The outer segment of a robot finger, in its longest size; 1,000 a year. It bends by about 79° and carries a silicone pad that is moulded onto its palm side. Datum: the joint pin, y to the palm, z to the tip. The tip, pad included, ends at (18.4, 39.4).

The pin turns in a bush 3.5 mm across and 7.85 long, between cheeks 8 mm apart. Round the same pin sits a coil spring, 7.8 across and 5 long, whose 0.7 mm wire leg, 8.5 long and 2.1 from the middle on the +x side, rises from (−3.5, 0.6), leaning 10° to the palm, and must be held. Two links, 3.8 mm apart, pull on a bush 4 mm across at (7.3, 1.8).

The worst load is 98 N on the pad, 37.5 mm from the pin, with the links 5.57 mm from it. The tip may also take a 50 N knock from the side. The next finger stands 21 mm away.

The links must pull 98 × 37.5 / 5.57 = 660 N, so the link eye sets the section. It is 6.6 mm across round a 4 mm hole and 3.5 mm thick: 660 / (2.6 × 3.5) = 73 MPa. Its root is worse off. With the finger shut the links pull toward the palm and 34° down, 548 N across and 368 N along the eye, and so bend the root, which is 5.2 × 3.5 mm and lies 2.7 mm above the hole's centre: (548 × 2.7 − 368 × 0.7) / 15.8 + 368 / 18.2 = 98 MPa, against about 185 for treated A356.

The back is curved both ways and shows, which suits investment casting at this number. The gate and the joint's side faces are milled, the pin holes are reamed, and the metal is given a satin finish.

At the joint the neck is 7.7 mm wide. A 5.2 mm slot takes the spring and leaves two lugs, 1.25 mm thick, with 1.75 mm of metal round the bush. These lugs are the weak point in a side knock. A 0.9 mm hole holds the spring's leg.

Metal forms only the back of the finger. The link eye runs on to the tip as a 3.5 mm rib with four 2 mm holes. The silicone flows through them, so the pad is keyed as well as bonded.

The model, in build123d:

```python
"""Long distal segment."""

import math
from bisect import bisect
from dataclasses import dataclass
from functools import cache
from itertools import accumulate
from build123d import *

BUSH_D = 3.5
LINK_BUSH_D = 4
NECK = 7.7
TONGUE = 3.5
DISTAL_LENGTH, DISTAL_LEAN = {"Long": 43.5, "Medium": 40.5, "Short": 29}, 25
DISTAL_WIDTH = {"Long": 1, "Medium": 1, "Short": 0.92}
CURL = (7.3, 1.8)
CURL_R = 3.3
DISTAL_LUG_R = 3.5
BAND, SPRING_SLOT, NECK_BACK = (4.5, 7.3), 5.2, -3.8
WIRE = 0.7
COIL_R = 3.55
COIL_TURNS = 6
COIL_LENGTH = 4.25
LEG = 8.5
LEG_ANGLES = (10, 11.2)
KEY_D, KEY_COUNT, KEY_RISE = 2, 4, 1.3  # holes in the rib, through which a pad is moulded
FINE_PITCH = 0.5
VALLEYS, VALLEY_W = (-20.5, 1.5, 23), 6
DRAFT = 1.5
X = Vector(1, 0, 0)
Z = Vector(0, 0, 1)
CUT, KEEP = Mode.SUBTRACT, Mode.INTERSECT
COARSE = {1.6: 0.35, 2: 0.4, 2.5: 0.45, 3: 0.5, 4: 0.7}


def plus(a, b):
    return a[0] + b[0], a[1] + b[1]


def toward(at, z_dir, x_dir=None):
    return Location(Plane(at, x_dir=x_dir, z_dir=z_dir))


def outline(corners):
    """A polygon; a third number rounds that corner."""
    with BuildSketch() as sketch:
        with BuildLine():
            Polyline([c[:2] for c in corners], close=True)
        make_face()
        for u, v, radius in (c for c in corners if len(c) == 3):
            fillet(sketch.vertices().sort_by_distance((u, v, 0))[0], radius)
    return sketch.sketch


def oblong(u0, u1, v0, v1, radius=0):
    return outline([(*c, radius) if radius else c for c in ((u0, v0), (u1, v0), (u1, v1), (u0, v1))])


def discs(r, *centres):
    with BuildSketch() as sketch:
        with Locations(*centres):
            Circle(r)
    return sketch.sketch


def prism(sketch, axis, start, end, mode=Mode.ADD):
    """Extrudes a sketch of (y, z) along X, of (x, z) along Y, or of (x, y) along Z."""
    plane = {Axis.X: Plane.YZ.offset(start), Axis.Y: Plane.XZ.offset(-start), Axis.Z: Plane.XY.offset(start)}[axis]
    return extrude(plane * sketch, end - start, dir=axis.direction, mode=mode)


def across(sketch, width, mode=Mode.ADD):
    return prism(sketch, Axis.X, -width / 2, width / 2, mode)


def turned(profile, mode=Mode.ADD):
    """Revolves (r, z) corners about Z."""
    return revolve(Plane.XZ * outline(profile), Axis.Z, mode=mode)


@dataclass
class Bore:
    """A hole from its mouth inward. tap: length of thread; sink: diameter of a countersink or lead-in; flat: no drill point; lead: a nut's pitch."""
    at: tuple
    along: Vector
    d: float
    depth: float
    tap: float = 0
    ream: bool = False
    sink: float = 0
    flat: bool = False
    lead: float = 0

    @property
    def pitch(self):
        return self.lead or COARSE.get(self.d, FINE_PITCH)

    @property
    def core(self):
        return self.d - self.pitch if self.tap else self.d


def drilled(bores):
    for b in bores:
        r, core = b.d / 2, b.core / 2
        mouth = [(b.sink / 2, 0), (r, b.sink / 2 - r)] if b.sink else [(r, 0)]
        thread = [(r, b.tap), (core, b.tap)] if b.tap else []
        profile = [(0, 0), *mouth, *thread, (core, b.depth), (0, b.depth + (0 if b.flat else core * math.tan(math.radians(20))))]
        add(toward(b.at, b.along) * turned(profile, Mode.PRIVATE), mode=CUT)


def cross_hole(at, d, width):
    """A reamed pin hole along x, right through that width."""
    return Bore((width / 2, *at), -X, d, width + 1, ream=True, sink=d + 0.3)


def section(z, x0, x1, y0, y1, behind, front, mid, valley, count=12):
    """Two superelliptic halves that meet at the widest line."""
    centre, half, edges = (x0 + x1) / 2, (x1 - x0) / 2, []
    for high, power, dip in ((y0 - mid, behind, valley), (y1 - mid, front, 0)):
        lean, fine = math.tan(math.radians(DRAFT)) * abs(high), []
        for k in range(401):
            cos, sin = polar(1, k * 180 / 400)
            rise = abs(sin) ** (2 / power) if 0 < k < 400 else 0
            x = centre + (half - lean * rise) * math.copysign(abs(cos) ** (2 / power), cos)
            fine.append((x, mid + rise * (high + dip * sum(math.exp(-((x - v) / VALLEY_W) ** 2) for v in VALLEYS)), z))
        run = [0, *accumulate(map(math.dist, fine, fine[1:]))]
        spots = [(bisect(run, s := run[-1] * k / count) - 1, s) for k in range(1, count)]
        inner = [Vector(fine[i]) + (Vector(fine[i + 1]) - fine[i]) * ((s - run[i]) / (run[i + 1] - run[i])) for i, s in spots]
        ends = [Vector(-lean, side * high, 0).normalized() * (run[-1] / count) for side in (1, -1)]
        edges.append(Edge.make_spline([Vector(fine[0]), *inner, Vector(fine[-1])], ends, parameters=list(range(count + 1)), scale=False))
    return Wire(edges)


def even(rows, count=24):
    """Rows at even steps, on curves through the given ones that never overshoot them."""
    steps = [math.hypot(b[0] - a[0], max(abs(v - u) for u, v in zip(a[1:5], b[1:5]))) for a, b in zip(rows, rows[1:])]
    rates = [[(v - u) / h for u, v in zip(a, b)] for a, b, h in zip(rows, rows[1:], steps)]
    slopes = [rates[0], *([2 * p * q / (p + q) if p * q > 0 else 0 for p, q in zip(a, b)] for a, b in zip(rates, rates[1:])), rates[-1]]
    for i in range(count):
        s, k = i * sum(steps) / (count - 1), 0
        while k < len(steps) - 1 and s > steps[k]:
            s, k = s - steps[k], k + 1
        t, h = s / steps[k], steps[k]
        yield [(1 + 2 * t) * (1 - t) ** 2 * a + t * (1 - t) ** 2 * h * p + t * t * (3 - 2 * t) * b + t * t * (t - 1) * h * q
               for a, b, p, q in zip(rows[k], rows[k + 1], slopes[k], slopes[k + 1])]


def body(rows, count=12):
    return Solid.make_loft([section(*row, count) for row in even(rows)])


@cache
def distal_body(size):
    """Metal and pad as one form, with a fixed bend where a third joint would be."""
    length, slim = DISTAL_LENGTH[size], DISTAL_WIDTH[size]
    bend, crown = 0.57 * length, 0.083 * length
    rows = [(0, 7.1, -7, 8, 3), (0.33 * bend, 6.8, -7 - 0.33 * crown, 6.8, 2.9), (0.68 * bend, 6.3, -7 - 0.7 * crown, 7.8 - crown, 2.7),
            (bend, 6.1, -7 - crown, 6.4 - crown, 2.5), (0.72 * length, 5.8, -5.6 - crown, 3, 2.3)]
    for drop in (6, 4, 2.4, 1.2, 0.4, 0.05):
        full, middle = math.sqrt(1 - (1 - drop / 6.5) ** 2), -0.25 * drop
        rows.append((length - drop, 5.4 * full, middle - 4.9 * full, middle + 4.9 * full, 2.1))
    return body([(z, -slim * w, slim * w, a, b, n, n, (a + b) / 2, 0) for z, w, a, b, n in rows]).rotate(Axis.X, -DISTAL_LEAN)


def nail_line(size):
    """Where the metal back of a distal segment meets its pad, from the band to the tip."""
    length = DISTAL_LENGTH[size]
    y, z = polar(length, 90 - DISTAL_LEAN)
    return [(1.6, BAND[1]), (0.13 * y, 0.44 * z), (0.33 * y, 0.64 * z), (y - 4.6, z - 5), (y - 2.2, z + 0.6), (y - 2.2, z + 3)]


def distal_eye():
    (y, z), r = CURL, CURL_R
    return discs(r, CURL) + oblong(y - r, y, z - r, BAND[0])


def distal_rib(size):
    """The eye for the coupling links runs on to the fingertip as a rib that keys the pad."""
    waist, bend, tip = nail_line(size)[1:4]
    return distal_eye() + outline([(CURL[0], BAND[0]), plus(CURL, polar(CURL_R, 60)), (7.8, 7), plus(bend, (4.6, -1)), (*plus(tip, (4.2, -0.6)), 1.8), plus(tip, (0, 2)),
                                   plus(bend, (-1, 0)), plus(waist, (-1, 0)), (0, BAND[1] + 1), (0, BAND[0])])


def distal_neck():
    r = DISTAL_LUG_R
    return discs(r, (0, 0)) + outline([(-r, 0), (r, 0), (r, BAND[1] + 1), (NECK_BACK, BAND[1] + 1), (NECK_BACK, BAND[0] - 0.5)])


def key_holes(size):
    """Evenly spaced along the foot of the rib."""
    foot = Wire.make_polygon(nail_line(size)[:4], close=False)
    return [tuple(foot @ s + (foot % s).cross(Z) * KEY_RISE)[:2] for s in ((k + 0.75) / KEY_COUNT for k in range(KEY_COUNT))]


def distal_bores(size):
    leg = spring_path()[0]
    return [cross_hole((0, 0), BUSH_D, NECK), cross_hole(CURL, LINK_BUSH_D, TONGUE), *(Bore((TONGUE / 2, *at), -X, KEY_D, TONGUE + 0.3) for at in key_holes(size)),
            Bore(leg @ 0.6, -(leg % 0), WIRE + 0.2, 0.6 * LEG + 0.5)]


def distal_back(size):
    line = nail_line(size)
    return outline([(-15, BAND[1]), *line, (-15, line[-1][1])])


def distal_casting(size, stock=0):
    with BuildPart() as part:
        add(distal_body(size))
        across(distal_back(size), 20, KEEP)
        across(distal_neck(), NECK)
        across(distal_neck() & oblong(-5, 5, -5, BAND[0]), NECK + 2 * stock)
        across(oblong(-5, 5, -5, BAND[0]), SPRING_SLOT, CUT)
        across(distal_rib(size), TONGUE)
        across(distal_eye() & oblong(0, 15, -5, BAND[0]), TONGUE + 2 * stock)
    return part.part


SPRING_TURNS = COIL_TURNS - (LEG_ANGLES[1] - LEG_ANGLES[0]) / 360


def spring_path():
    """One leg stands in the distal segment, the other bears on the proximal one. Bending the finger winds the coil up."""
    start = Plane((COIL_LENGTH / 2, 0, 0), x_dir=(0, *polar(1, 180 - LEG_ANGLES[0])), z_dir=-X)
    coil = start * Edge.make_helix(COIL_LENGTH / SPRING_TURNS, COIL_LENGTH, COIL_R, lefthand=True)
    return [Edge.make_line(coil @ 0 + (0, *polar(LEG, 90 - LEG_ANGLES[0])), coil @ 0), coil, Edge.make_line(coil @ 1, coil @ 1 + (0, *polar(LEG, -90 - LEG_ANGLES[1])))]


size = "Long"

with BuildPart() as part:
    add(distal_casting(size))
    drilled(distal_bores(size))

result = part.part
```
